- Job: the loop that a dog leash is sewn or spliced through; it turns on the clip's pin.
- Datum: centre of the eye's underside, heights upward.
- Pin: 4.9 mm, ending at 9.6. A collar on it has its underside at 6.1; two 8 mm washers, 1.6 mm together, fill the space between collar and eye.
- The frame's flat boss lies 1 mm below the datum; the eye turns over it through 360°.
- Leash: 12 mm webbing or 8 mm rope.
- Crimping jaws must reach the collar from front and back.
- Room: 36 mm high, 45 mm wide.
- Pull 1 kN; no permanent set at 1.5 kN; breaking above 3.9 kN.
- Low mass counts; used in rain and salt.
- Quantity: 200,000 a year.

Aluminium 7075-T6, drop-forged from a disc, gives a light loop with rounded edges that are kind to the leash. Bare 7075 pits in salt, so the loop is anodised after milling. It is 25 mm wide and 24.5 mm high. The bar is 4.7 mm wide, which leaves 15.6 mm for the webbing and 10.2 mm above the pin for the rope.

The base is the weak place, because the hole cuts through it. It therefore swells from 5.4 to 9.6 mm front to back round a 5.1 mm hole. With the legs holding its ends, 1.5 kN bends it by 1500 × 20.3/8 = 3.8 N·m. On about 13 mm³ that is some 290 MPa, against a yield near 500; a pull test must confirm it. At 3.9 kN the moment is 3900 × 20.3/8 = 9.9 N·m. The base then yields through its whole depth, which raises the 13 mm³ to about 20: some 500 MPa, against a strength near 570. That is close, so loops must also be pulled until they break.

Underside and washer seat are milled 4.5 mm apart, which puts the washers at the right height. The seat is 14.8 mm long with 2.5 mm corner radii. Both faces of the loop stay open for the jaws.

CAD program (FreeCAD, mm):

```python
"""Swivel eye."""

import FreeCAD as App
import Part
from FreeCAD import Vector
from math import cos, exp, radians, sin, tan

DRAFT = 5
STOCK = 0.7
EYE_W, EYE_H, EYE_BAR, EYE_BASE_H = 25, 24.5, 4.7, 4.5
EYE_CORNER_R, EYE_EDGE_R, EYE_SEAT_W, EYE_SEAT_R = 5.5, 2, 14.8, 2.5
EYE_T, EYE_SWELL_T, EYE_SWELL_L = 5.4, 9.6, 5.5  # the base swells round the pin
PIN_HOLE = 5.1


def bar_section(inner, outer, t, r):
    """Forged section from the inner edge to the outer, with drafted flanks and rounded edges."""
    across = outer - inner
    w, top = across.Length, t / 2
    flank_y = top - r + r * sin(radians(DRAFT))
    flank_x = flank_y * tan(radians(DRAFT))
    crest = flank_x + r * cos(radians(DRAFT))
    middle = radians((90 + DRAFT) / 2)
    arc_x, arc_y = crest - r * cos(middle), top - r + r * sin(middle)

    def point(x, y):
        return inner + across * (x / w) + Vector(0, y, 0)

    def line(*ends):
        return Part.LineSegment(*[point(x, y) for x, y in ends]).toShape()

    def arc(*points):
        return Part.Arc(*[point(x, y) for x, y in points]).toShape()

    def bezier(*poles):
        curve = Part.BezierCurve()
        curve.setPoles([point(x, y) for x, y in poles])
        return curve.toShape()

    return Part.Wire([
        line((0, 0), (flank_x, flank_y)),
        arc((flank_x, flank_y), (arc_x, arc_y), (crest, top)),
        bezier((crest, top), (w / 2, top), (w / 2, top), (w / 2, top), (w - crest, top)),
        arc((w - crest, top), (w - arc_x, arc_y), (w - flank_x, flank_y)),
        line((w - flank_x, flank_y), (w, 0)),
        line((w, 0), (w - flank_x, -flank_y)),
        arc((w - flank_x, -flank_y), (w - arc_x, -arc_y), (w - crest, -top)),
        bezier((w - crest, -top), (w / 2, -top), (w / 2, -top), (w / 2, -top), (crest, -top)),
        arc((crest, -top), (arc_x, -arc_y), (flank_x, -flank_y)),
        line((flank_x, -flank_y), (0, 0)),
    ])


def locate(edges, length):
    """Point and tangent at a length along a chain of edges."""
    for edge in edges:
        if length <= edge.Length:
            break
        length -= edge.Length
    parameter = edge.getParameterByLength(min(length, edge.Length))
    return edge.valueAt(parameter), edge.tangentAt(parameter)


def forged_eye(steps=36):
    side, low, arch_z = (EYE_W - EYE_BAR) / 2, EYE_BASE_H / 2, EYE_H - EYE_W / 2
    corner_x, corner_z = side - EYE_CORNER_R, low + EYE_CORNER_R
    reach = EYE_CORNER_R * sin(radians(45))
    base = [
        Part.LineSegment(Vector(-side, 0, arch_z), Vector(-side, 0, corner_z)).toShape(),
        Part.Arc(
            Vector(-side, 0, corner_z),
            Vector(-corner_x - reach, 0, corner_z - reach),
            Vector(-corner_x, 0, low),
        ).toShape(),
        Part.LineSegment(Vector(-corner_x, 0, low), Vector(corner_x, 0, low)).toShape(),
        Part.Arc(
            Vector(corner_x, 0, low),
            Vector(corner_x + reach, 0, corner_z - reach),
            Vector(side, 0, corner_z),
        ).toShape(),
        Part.LineSegment(Vector(side, 0, corner_z), Vector(side, 0, arch_z)).toShape(),
    ]
    length = sum(edge.Length for edge in base)
    sections = []
    for share in (n / steps for n in range(steps + 1)):
        at, along = locate(base, share * length)
        swell = exp(-abs(at.x / EYE_SWELL_L) ** 3)
        half = Vector(along.z, 0, -along.x) * (EYE_BAR / 2 + STOCK * swell ** 4)
        t = EYE_T + (EYE_SWELL_T - EYE_T) * swell
        sections.append(bar_section(at - half, at + half, t, EYE_EDGE_R))
    arch = Part.Face(sections[0]).revolve(Vector(0, 0, arch_z), Vector(0, 1, 0), 180)
    return Part.makeLoft(sections, True, False, False, 8).fuse(arch)


# underside, seat for the washers, hole
underside = Part.makeBox(
    2 * EYE_W, 2 * EYE_W, EYE_BASE_H, Vector(-EYE_W, -EYE_W, -EYE_BASE_H)
)
seat = Part.makeBox(
    EYE_SEAT_W, 2 * EYE_SWELL_T, 3 * EYE_SEAT_R,
    Vector(-EYE_SEAT_W / 2, -EYE_SWELL_T, EYE_BASE_H),
)
seat = seat.makeFillet(
    EYE_SEAT_R, [e for e in seat.Edges if abs(e.tangentAt(e.FirstParameter).y) > 0.9]
)
pin_hole = Part.makeCylinder(PIN_HOLE / 2, EYE_BASE_H)

result = forged_eye().cut(underside).cut(seat).cut(pin_hole)
Part.show(result)
```
